The last gear of a side brush drive is also the shaft that the brush snaps on to. A robot has two, so we need 100,000 a year. Heights are above the floor, on the shaft's axis.

It is driven by an acetal pinion, 15.0 mm away: module 0.5, 12 teeth, shift +0.3, z 16.1 to 19.3. Reduction 4:1, pressure angle 20 degrees. Another gear starts at z 19.1 above it, and that gear's fixed 2 mm pin ends at z 15.9. The shaft turns in a bronze bush with a 6 mm bore, z 11.5 to 15.5.

The brush is pushed on from below, by hand. Its top is at z 9.7. It has a square socket, 4.76 mm across, and two opposite fingers, 2.8 mm wide, whose barbs reach to 1.8 mm from the axis at z 8.7. There is room down to z 3.

It turns at 120 rpm with up to 0.18 N m, among hair and grit.

Gear, shaft and brush seat are moulded as one piece, so nothing can slip between them. PA6 runs against an acetal pinion and a bronze bush, both unlike it.

4:1 gives 48 teeth, with a shift of -0.3 for the centre distance. The face is 2.5 mm wide and lies within the pinion's length. A 6.7 mm collar below it runs 0.1 mm above the bush. The shaft is 5.86 mm, which leaves 0.14 mm of play. A 2.15 mm hole in the top takes the tip of the pin and steadies the gear.

Below the bush the shaft becomes a 4.6 mm square, chamfered at its tip to find the socket. A neck 0.55 mm deep lets the barbs snap in; two slides in the mould form it. It runs round all four sides, because the square enters its socket in four ways. With a neck on two sides only, the barbs would press on plain sides in two of the four, and friction alone would hold the brush.

The neck is the shaft's weakest section, 3.5 mm square. At 0.18 N m it sees 180/(0.208 × 3.5³) = 20 MPa in shear. The 2 mm core hole takes about 7% of its stiffness, which makes that 22 MPa. PA6 in moist air yields at about 45 MPa, or 26 MPa in shear, so it holds.

The teeth have a little more to spare than the neck. At their pitch radius of 12 mm, 0.18 N m is 15 N, and with a form factor of about 0.35 they see 15/(2.5 × 0.5 × 0.35) = 34 MPa in bending, against the same 45 MPa.

CAD program (FreeCAD, mm):

```python
"""Brush gear. In the robot's heights."""

import math
import FreeCAD as App
import Part
from FreeCAD import Vector

DRAFT = 0.5  # on upright walls
UNDER_Z = 10
FINE = 0.5
WHEEL_TEETH = 48
SHIFT, BACKLASH = 0.3, 0.1
FACE = 2.5
FINE_PINION = 3.2
PIN_BORE = 2.15
BRUSH_SQUARE, BRUSH_BUSH, BUSH_Z = 4.6, (6, 8, 4), 11.5
HUB_FLOOR = 4.2
HUB_TOP = UNDER_Z - 0.3
BARB_Z = 8.7
BARB = 0.5
BRUSH_GEAR_Z = 16.1
Z = Vector(0, 0, 1)


def polar(r, angle):
    return Vector(r * math.cos(math.radians(angle)), r * math.sin(math.radians(angle)), 0)


def disc(d, z0, z1, draft=0):
    """A round from z0 to z1, narrowing toward z1 by the draft."""
    height, base, way = abs(z1 - z0), Z * z0, Z * (1 if z1 > z0 else -1)
    if not draft:
        return Part.makeCylinder(d / 2, height, base, way)
    return Part.makeCone(d / 2, d / 2 - height * math.tan(math.radians(draft)), height, base, way)


def gear(module, teeth, shift):
    """Involute spur teeth of 20 degrees, the first on +x."""
    pitch = module * teeth / 2
    base, tip, root = pitch * math.cos(math.radians(20)), pitch + module * (1 + shift), pitch - module * (1.25 - shift)
    involute = lambda r: math.tan(math.acos(min(base / r, 1))) - math.acos(min(base / r, 1))
    thickness = module * (math.pi / 2 + 2 * shift * math.tan(math.radians(20))) - BACKLASH / 2
    half = lambda r: math.degrees(thickness / 2 / pitch + involute(pitch) - involute(r))
    radii = (root, (max(root, base) + tip) / 2, tip)
    edges = []
    for k in range(teeth):
        rising, falling = ([polar(r, 360 * k / teeth + way * half(r)) for r in radii] for way in (-1, 1))
        edges += [
            Part.Arc(*rising).toShape(),
            Part.LineSegment(rising[2], falling[2]).toShape(),
            Part.Arc(*falling[::-1]).toShape(),
            Part.LineSegment(falling[0], polar(root, 360 * (k + 1) / teeth - half(root))).toShape(),
        ]
    return Part.Face(Part.Wire(edges))


top, flat = BRUSH_GEAR_Z + FINE_PINION - 0.3, BRUSH_SQUARE / 2
foot = HUB_FLOOR - 1

wheel = gear(FINE, WHEEL_TEETH, -SHIFT).translated(Z * (top - FACE)).extrude(Z * FACE)
collar = disc(6.7, top - FACE, BUSH_Z + BRUSH_BUSH[2] + 0.1)
journal = disc(BRUSH_BUSH[0] - 0.14, BRUSH_GEAR_Z, BUSH_Z)
hub = disc(BRUSH_BUSH[0] - 0.14, BUSH_Z, HUB_TOP, 1)

# the square is a wedge along y, stood upright
low = flat - (HUB_TOP - foot) * math.tan(math.radians(DRAFT))
square = Part.makeWedge(-low, foot, -low, -flat, -flat, low, HUB_TOP, low, flat, flat)
square = square.rotated(Vector(0, 0, 0), Vector(1, 0, 0), 90)
square = square.common(disc(BRUSH_BUSH[0] - 0.25, HUB_TOP, foot, DRAFT))
square = square.makeChamfer(0.4, [e for e in square.Edges if e.CenterOfMass.z < foot + 0.01])

part = wheel.multiFuse([collar, journal, hub, square]).removeSplitter()

points = [(flat - BARB - 0.05, HUB_TOP), (flat - BARB - 0.05, BARB_Z - 0.08), (flat + 0.6, BARB_Z - 0.8), (flat + 0.6, HUB_TOP)]
outline = Part.makePolygon([Vector(-4, y, z) for y, z in [*points, points[0]]])
neck = Part.Face(outline).extrude(Vector(8, 0, 0))
for angle in (0, 90, 180, 270):  # all round, so that the barbs find it whichever way the brush goes on
    part = part.cut(neck.rotated(Vector(0, 0, 0), Z, angle))
part = part.cut(disc(2, foot, 14.6, DRAFT))
part = part.cut(disc(PIN_BORE, 15.8, top))

result = part.removeSplitter()
Part.show(result)
```
